A dump body turns on two lugs under its tail, and we need 60 of them a year. Measure from the hinge axis. The floor's underside is 380 above. One rib's web stands 130 ahead and another 340 behind; the ribs reach from 210 above up to the floor.

Each lug turns between two frame ears 104 apart, on a 140 pin in a bronze bush 160 across and 80 long, whose flange takes the side thrust. It carries up to 880 kN. The body rises 50°. There a 78 pin through 80 eyes in the ears, 383 ahead and 83 above, must hold the empty body with about 600 kN a side. An M12 angle sensor goes on the lug too, clear of the ears, in dust and mud.

The bush is 80 long, so the lug is 80 thick plate. The pin then bears with 880 kN / (140 × 80) = 79 MPa, which bronze takes at this slow turning.

The lock hole has to meet the ears' eyes at 50°. Turned back by that angle, it lies 310 ahead and 240 below the hinge with the body down. That gives the lug its toe. At least 41 of metal is left round the hole, so 600 kN shears it at about 92 MPa. Round the bush there is 50.

Above, the lug widens to 470 and fills the space between both rib webs, so floor and ribs share the force. The sensor's hole is up there, 100 behind and 290 above the hinge.

S355 can be welded at this thickness with preheat. The profile is cut from plate, and the bores are finished after welding so that both sides line up. Chamfers lead the bush in.

CAD program (CadQuery, mm):

```python
"""Hinge lug. Its toe swings up between the ears' noses, and there takes the lock pin."""

import cadquery as cq

ROW_PITCH = 2900
ROWS = [k * ROW_PITCH for k in (-1.5, -0.5, 0.5, 1.5)]
FRAME_TOP = 2780
HINGE_Y = 5750
HINGE_Z = 2590
BUSH_D = 160
LUG_T = 80
BOSS_R = 130
LOCK_PIN_D = 80
LUG_LOCK = (-310, -240)
REST_T = 20
FLOOR_Z = 2970
RIB_Z = FRAME_TOP + REST_T
RIB_W = 450
RIB_SHIFT, RIB_SPREAD = 220, 825
RIB_YS = [-3160] + [row + RIB_SHIFT + s * RIB_SPREAD for row in ROWS[1:] for s in (-1, 1)]
TAIL_RIB_Y = 6090
TIP_SENSOR = (100, 290)

front, rear, top = RIB_YS[-1] + RIB_W / 2 - HINGE_Y, TAIL_RIB_Y - HINGE_Y, FLOOR_Z - HINGE_Z
y, z = LUG_LOCK

outline = [
    (front, top),
    (front, RIB_Z - HINGE_Z - 20),
    (y - 115, z),
    (y, z - 115),
    (-60, -BOSS_R),
    (BOSS_R, -BOSS_R),
    (BOSS_R, 20),
    (rear, RIB_Z - HINGE_Z),
    (rear, top),
]

result = (
    cq.Workplane("XY")
    .polyline(outline).close()
    .extrude(LUG_T)
    # the hinge bore, with a lead-in at both mouths
    .faces(">Z").workplane(origin=(0, 0, 0))
    .hole(BUSH_D)
    .edges("%CIRCLE").chamfer(1)
    # the rounded toe and boss
    .edges("<X or <Y").fillet(75)
    .edges(cq.selectors.NearestToPointSelector((BOSS_R, -BOSS_R, LUG_T / 2))).fillet(125)
    # the lock pin and the tip sensor
    .faces(">Z").workplane(origin=(0, 0, 0))
    .pushPoints([LUG_LOCK]).hole(LOCK_PIN_D)
    .faces(">Z").workplane(origin=(0, 0, 0))
    .pushPoints([TIP_SENSOR]).hole(12)
)
```
